- Holds and insulates one motor coil: 210 turns of wire, 0.09 mm over the enamel. Carries its two terminals.
- Datum: the yoke's face, z = 0; terminals toward +y; angles from +x toward +y.
- Shell: 9.2 mm inside, floor at z = 3.6 mm, corner radius 0.2 mm.
- Steel claws, flat, 2.7 to 3.1 mm from the axis, 1.9 mm wide tapering to 0.6: five from z = 0 to 2.2 mm, at 45° and every 72°; five from the floor to z = 1.4 mm, at 81° and every 72°. Each bends out at its root with a 0.2 mm inside radius, and so reaches 3.3 mm from the axis there.
- Rotor: 5 mm across. A bush, 5.4 mm across, reaches in from the floor to z = 3.1 mm.
- Two yokes, z = -0.8 to 0, with a flat at y = 4.1 mm.
- Pins: 0.4 mm, at x = 0.75 and 2.25 mm, z = -0.4 mm, feet at y = 4.4 mm; soldered.
- Board's underside: y = 5.35 mm.
- Window: x up to 2.9 mm, z from -1.7 to 0.9 mm. A twin's terminals fill the other half, x below 0.
- 400,000 a year.

Soldering beside the plastic calls for a heat-resistant one: PPS with 40% glass, moulded round the pins.

The core is 7 mm outside with a 5.5 mm bore, clear of the rotor and the bush. Ten tapered pockets in the bore take the claws with 0.03 mm of play, which also stops the bobbin turning. Only 0.37 mm of wall is left over the middle of a claw, and less at its edges, so filling there needs proving.

Cheeks 0.7 mm thick leave 2.17 mm for the winding, enough for ten layers of 21 turns. The outer cheek is chamfered to clear the shell's corner.

The terminal block is 2.7 mm wide and lies over both yokes' flats, which puts the pins on the seam. Two grooves, 0.4 mm wide and 0.2 mm deep, lead the wire ends up past the layers. A ledge 0.2 mm above the block carries the board clear of the wire.

The model, in CadQuery:

```python
"""Bobbin. z = 0 lies on the inner yoke. The claws of the yoke and of the shell key it. The terminal block reaches across the seam, beside the other bobbin's."""

import cadquery as cq

CUP_L = 4.4
SHEET, BEND_R = 0.4, 0.2
YOKE_FLAT = 4.1
STATOR_BORE = 5.4
CLAWS, CLAW_H, CLAW_ROOT, CLAW_TIP = 5, 2.6, 1.9, 0.6  # the steel claws; their height includes the sheet they rise from
STEP_ANGLE = 360 / (4 * CLAWS)
CUP_PHASE = STEP_ANGLE / 2  # the shell's claws; the twin is turned end for end, so its claws stand one motor step from these
YOKE_PHASE = -CUP_PHASE - 180 / CLAWS  # the yoke faces the shell's floor, with its claws between the shell's
KNEE = SHEET + BEND_R
CLAW_FOOT = STATOR_BORE / 2 + KNEE
EDGE = 0.15
BOBBIN_D, CORE_D, BOBBIN_BORE, CHEEK, PLAY = 9.1, 7, 5.5, 0.7, 0.03
BLOCK_W, BLOCK_PLAY, BLOCK_FOOT, BLOCK_UNDER, BLOCK_TOP, LEDGE_TOP = 2.8, 0.1, 3.2, 4.6, 5.15, 5.35
GROOVE_W, GROOVE_DEPTH = 0.4, 0.2  # they lead the wire's ends past the layers and the window's edge
PIN_D, PIN_PITCH, PIN_TOP = 0.4, 1.5, 6.9
PIN_FOOT = 4.4  # it ends blind in the block
BOBBIN_L = CUP_L - 2 * SHEET - PLAY
BLOCK_L = 2 * (CHEEK + SHEET)
PIN_L = PIN_TOP - PIN_FOOT
PIN_ROW = [(i - 1.5) * PIN_PITCH for i in range(4)]
BOBBIN_PINS = [(x, -SHEET) for x in PIN_ROW[2:]]


def claw_pockets(phase):
    """Room for the yoke's or the shell's claws and their bent roots in the bobbin's bore, from the end where they enter."""
    root, tip, top = CLAW_ROOT / 2 + PLAY, CLAW_TIP / 2 + PLAY, CLAW_H - SHEET + PLAY
    pocket = (
        cq.Workplane("YZ")
        .workplane(offset=STATOR_BORE / 2 + SHEET + PLAY)
        .polyline([(-root, 0), (root, 0), (root, BEND_R), (tip, top), (-tip, top), (-root, BEND_R)])
        .close()
        .extrude(-BOBBIN_BORE / 4)
    )
    knee = cq.Workplane("XY", origin=(CLAW_FOOT - SHEET / 2, 0, 0)).box(
        SHEET, 2 * root, BEND_R, centered=(True, True, False)
    )
    pocket = pocket.union(knee)
    return [pocket.rotate((0, 0, 0), (0, 0, 1), 90 + phase + i * 360 / CLAWS) for i in range(CLAWS)]


def block(foot, top, z, length):
    """A piece of the terminal block, from z down."""
    return (
        cq.Workplane("XY", origin=(BLOCK_PLAY, foot, z))
        .rect(BLOCK_W - BLOCK_PLAY, top - foot, centered=False)
        .extrude(-length)
    )


pockets = claw_pockets(YOKE_PHASE) + [
    pocket.rotate((0, 0, 0), (0, 1, 0), 180).translate((0, 0, BOBBIN_L)) for pocket in claw_pockets(CUP_PHASE)
]

cheek = cq.Workplane("XY").circle(BOBBIN_D / 2).extrude(CHEEK)
bobbin = (
    cq.Workplane("XY")
    .circle(CORE_D / 2)
    .extrude(BOBBIN_L)
    .union(cheek)
    .union(cheek.translate((0, 0, BOBBIN_L - CHEEK)))
)
bobbin = bobbin.faces(">Z").edges().chamfer(EDGE)  # clears the shell's corner
bobbin = bobbin.cut(cq.Workplane("XY").circle(BOBBIN_BORE / 2).extrude(BOBBIN_L))

bobbin = (
    bobbin.union(block(BLOCK_FOOT, BLOCK_TOP, CHEEK, CHEEK))  # the block's root
    # under the pins it lies over both yokes' flats
    .union(block(YOKE_FLAT + PLAY, BLOCK_TOP, 0, 2 * SHEET - PLAY))
    .union(block(BLOCK_UNDER, BLOCK_TOP, CHEEK, BLOCK_L))
    # the ledge carries the board clear of the wire
    .union(block(BLOCK_TOP, LEDGE_TOP, SHEET + CHEEK - BLOCK_L, SHEET))
)

grooves = (
    cq.Workplane("XY", origin=(0, 0, CHEEK))
    .pushPoints([(x, BLOCK_TOP / 2) for x in PIN_ROW[2:]])
    .rect(GROOVE_W, BLOCK_TOP)
    .extrude(-GROOVE_DEPTH)
    .cut(cq.Workplane("XY").circle(CORE_D / 2).extrude(BOBBIN_L))
)
bobbin = bobbin.cut(grooves)

for pocket in pockets:
    bobbin = bobbin.cut(pocket)

pins = (
    cq.Workplane("XZ", origin=(0, PIN_FOOT, 0))
    .pushPoints(BOBBIN_PINS)
    .circle(PIN_D / 2)
    .extrude(-PIN_L)
)
result = bobbin.cut(pins)
```
